- Outer shell of a hinged lid that carries a 400 W heater over a balance.
- Datum: weighing post's axis at the bench; x right, y rearward, z up, mm.
- Housing below: 185 wide, y −77 to 150; rim z 123, rising to 133 at the rear.
- Hinge: 4 mm pin at y 151, z 138.5; the housing's knuckles fill x 27 to 57 on both sides. The lid must stop at 100° against the housing's rear wall and bear 10 N at its upper edge, 230 above the pin.
- Insert in front and top: 125 wide to y 6, narrowing to 90 at y 85. Its 6 mm bosses, at (±48, −47) and (±42, 52), end at z 170.
- Heat shield: top z 168, same four points; about 130 °C by estimate, cut off at 170.
- Bottom frame: screws at (±78, −44) and (±45, 123), z 163.
- Either hand opens it, with 8 N at most. Shut: 250 wide, 220 high at most.
- 3,000 a year.

The shell has to hold a heater at its hottest and still be light enough for one hand. PBT with 30% glass keeps its shape to about 205 °C, above the 170 °C cut-out. Moulding gives the curved skin, 2.5 mm thick, with barrel and bosses in one piece.

A tab 4 mm thick stands out 19.5 mm on each side, for either hand. It lies 189 mm from the pin, so the 8 N limit allows a moment of 8 × 189, about 1,500 N·mm. Over the tabs the lid is 223 mm wide.

The insert lies in a recess whose floor is open under window and vents. Four sockets, 7 mm wide, take its bosses. One screw at each clamps heat shield, shell and insert together, so no further fixings are needed.

The hinge barrel fills the space between the knuckles with 0.3 mm of play at each end. A heel on it is the stop. It bears about 9 mm below the pin, so a 10 N push becomes 10 × 230 / 9, about 250 N, spread over 53 mm of width.

CAD program (CadQuery, mm):

```python
"""Hood. The origin lies at the bench, 172 in front of the weighing post's axis."""

import math
import cadquery as cq

DRAFT = 1
HOT_WALL = 2.5
BOSS_D = 6
PILOT_D = 2.2
CLEAR_D = 3.4
CUP_D = 7
RIM_Z = 123
DECK_Z = 133
CHAMBER = (92.5, 94.5, 322, 9, 520)
RIM = [(-40, RIM_Z, 0), (222, RIM_Z, 10), (254, DECK_Z, 10), (380, DECK_Z, 0)]
HINGE_Y, HINGE_Z, BARREL_R, KNUCKLE_X, PIN_D, OPEN = 323, 138.5, 5, (27, 57), 4, 100
PIN_PLAY = 0.2
HOOD, HOOD_GAP, HOOD_LEAN, HOOD_EDGE = (92, 95, 320.5, 9, 520), 1.2, 5, 6
CROWN_Y, CROWN_Z, CROWN_ACROSS, CROWN_ALONG = 225, 183.5, 560, 2400
TAB_Y, TAB, TAB_T = 134, (21, 23), 4
INSERT = [(62.7, 70), (62.7, 178), (45, 257)]
VENT = [(38.5, 135), (38.5, 175), (28.5, 218)]
FRAME_SCREWS = [(-78, 128), (78, 128), (-45, 295), (45, 295)]
INSERT_SCREWS = [(-48, 125), (48, 125), (-42, 224), (42, 224)]
CEILING_Z = 163
SKIN_GAP = 4
SKIN_T = 1
SKIN_Z = CEILING_Z + SKIN_GAP
SOCKET_FOOT = SKIN_Z + SKIN_T


def lean(height, angle=DRAFT):
    return height * math.tan(math.radians(angle))


def plan(outline, inset=0):
    """An outline with a bowed front and round corners."""
    half, front, rear, corner, bow = outline
    return (
        cq.Sketch()
        .push([(0, rear - inset - 200)])
        .rect(2 * (half - inset), 400)
        .reset()
        .push([(0, front + bow)])
        .circle(bow - inset, mode="i")
        .reset()
        .vertices()
        .fillet(corner - inset)
    )


def mirrored(points, radius, grow=0):
    """An outline from the corners of its right half."""
    outline = cq.Workplane().polyline(points + [(-x, y) for x, y in points[::-1]]).close()
    if grow:
        outline = outline.offset2D(grow, "intersection")
    return cq.Sketch().face(outline.val()).vertices().fillet(radius + grow)


def prism(sketch, z0, z1, draft=DRAFT):
    """The symmetric sketch at z0, drawn to z1 and narrowing by the draft."""
    way = 1 if z1 > z0 else -1
    plane = cq.Plane((0, 0, z0), (way, 0, 0), (0, 0, way))
    return cq.Workplane(plane).placeSketch(sketch).extrude(abs(z1 - z0), taper=draft)


def under(line, dz=0):
    """All that lies under a side line."""
    points = [(380, -40), *[(y, z + dz) for y, z, _ in line[::-1]], (-40, -40)]
    p = cq.Workplane("YZ").polyline(points).close().extrude(160, both=True)
    for y, z, radius in line:
        if radius:
            p = p.edges(cq.selectors.NearestToPointSelector((0, y, z + dz))).fillet(radius)
    return p


def block(x, y, z):
    return (
        cq.Workplane()
        .box(x[1] - x[0], y[1] - y[0], z[1] - z[0], centered=False)
        .translate((x[0], y[0], z[0]))
    )


def pegs(places, d, z0, z1, draft=DRAFT):
    """Upright cones, d across at z1 and widening toward z0."""
    r, high = d / 2, abs(z1 - z0)
    cone = cq.Solid.makeCone(
        r + lean(high, draft), r, high, cq.Vector(0, 0, z0), cq.Vector(0, 0, z1 - z0)
    )
    return cq.Workplane().pushPoints(places).eachpoint(lambda loc: cone.moved(loc))


def boss(body, places, root, tip):
    """Feature: bosses for thread-forming screws."""
    return body.union(pegs(places, BOSS_D, root, tip)).cut(
        pegs(places, PILOT_D, tip, root + math.copysign(1, tip - root), 0.6)
    )


def hinge_bar(x0, x1, d):
    return cq.Workplane("YZ", origin=(x0, HINGE_Y, HINGE_Z)).circle(d / 2).extrude(x1 - x0)


def crown_z(x, y):
    return CROWN_Z - x**2 / (2 * CROWN_ACROSS) - (y - CROWN_Y) ** 2 / (2 * CROWN_ALONG)


def hood_body(inset=0):
    crown = cq.Face.makeSplineApprox(
        [
            [cq.Vector(x, y, crown_z(x, y) - inset) for y in range(CROWN_Y - 140, CROWN_Y + 141, 20)]
            for x in range(-110, 111, 20)
        ],
        tol=1e-3,
        minDeg=5,
        maxDeg=8,
    )
    sections = [
        plan(
            (HOOD[0], HOOD[1] + lean(z - RIM_Z, HOOD_LEAN - DRAFT), *HOOD[2:]),
            inset + lean(z - RIM_Z),
        ).moved(cq.Location(cq.Vector(0, 0, z)))
        for z in (105, 195)
    ]
    walls = cq.Workplane().placeSketch(*sections).loft(ruled=True)
    return (
        cq.Workplane(obj=cq.Solid.extrudeLinear(crown, cq.Vector(0, 0, -100)))
        .intersect(walls)
        .edges()
        .filter(lambda e: e.BoundingBox().zmin > 150)
        .fillet(HOOD_EDGE - inset)
    )


def insert_field(grow=0):
    return prism(mirrored(INSERT, 5, grow), CROWN_Z + 1, 110, 4)


def hood_tab():
    p = (
        cq.Workplane("XY", origin=(HOOD[0] - 1.5, TAB_Y, RIM_Z + HOOD_GAP))
        .ellipse(*TAB)
        .workplane(offset=10)
        .ellipse(TAB[0] - 2, TAB[1] - 2)
        .loft()
    )
    # the top blends into the wall
    x, z = HOOD[0] - 0.6, RIM_Z + HOOD_GAP + TAB_T
    p = p.cut(block((x, x + 40), (0, 200), (z, z + 30)).edges("|Y").fillet(5))
    return p.cut(block((0, HOOD[0] - 1.5), (0, 200), (100, 150)))


inner, outer = KNUCKLE_X
cavity = hood_body(HOT_WALL)
tab = hood_tab()
p = (
    hood_body()
    .cut(insert_field(0.3).cut(cavity))
    .cut(cavity.cut(insert_field(0.3 + HOT_WALL).cut(hood_body(2 * HOT_WALL))))
    .cut(under(RIM, HOOD_GAP))
    .union(tab)
    .union(tab.mirror("YZ"))
    .cut(prism(mirrored([(51, 80), (51, 113)], 2), 120, 190))
    .cut(prism(mirrored(VENT, 1, 3), CROWN_Z, CEILING_Z))
)

# Sockets for the insert's bosses, and bosses for the frame
for spot in INSERT_SCREWS:
    p = p.union(pegs([spot], CUP_D + 4, crown_z(*spot) - 1.5 * HOT_WALL, SOCKET_FOOT))
p = p.cut(pegs(INSERT_SCREWS, CUP_D, CROWN_Z, SOCKET_FOOT + 2)).cut(
    cq.Workplane("XY", origin=(0, 0, CEILING_Z))
    .pushPoints(INSERT_SCREWS)
    .circle(CLEAR_D / 2)
    .extrude(CROWN_Z - CEILING_Z)
)
for spot in FRAME_SCREWS:
    p = boss(p, [spot], crown_z(*spot) - HOT_WALL / 2, CEILING_Z)

# Hinge barrel; its heel meets the chamber's rear wall when the hood is open
heel = block(
    (0.3 - inner, inner - 0.3), (CHAMBER[2], CHAMBER[2] + 3.5), (HINGE_Z - 10, HINGE_Z)
).rotate((0, HINGE_Y, HINGE_Z), (-1, HINGE_Y, HINGE_Z), -OPEN)
p = (
    p.cut(
        block((-outer - 0.5, outer + 0.5), (310, 330), (120, HINGE_Z + BARREL_R + 0.7)).cut(
            block((0.3 - inner, inner - 0.3), (300, 340), (110, 160))
        )
    )
    .union(hinge_bar(0.3 - inner, inner - 0.3, 2 * BARREL_R))
    .union(heel)
    .cut(hinge_bar(-inner, inner, PIN_D + PIN_PLAY))
)

result = p
```
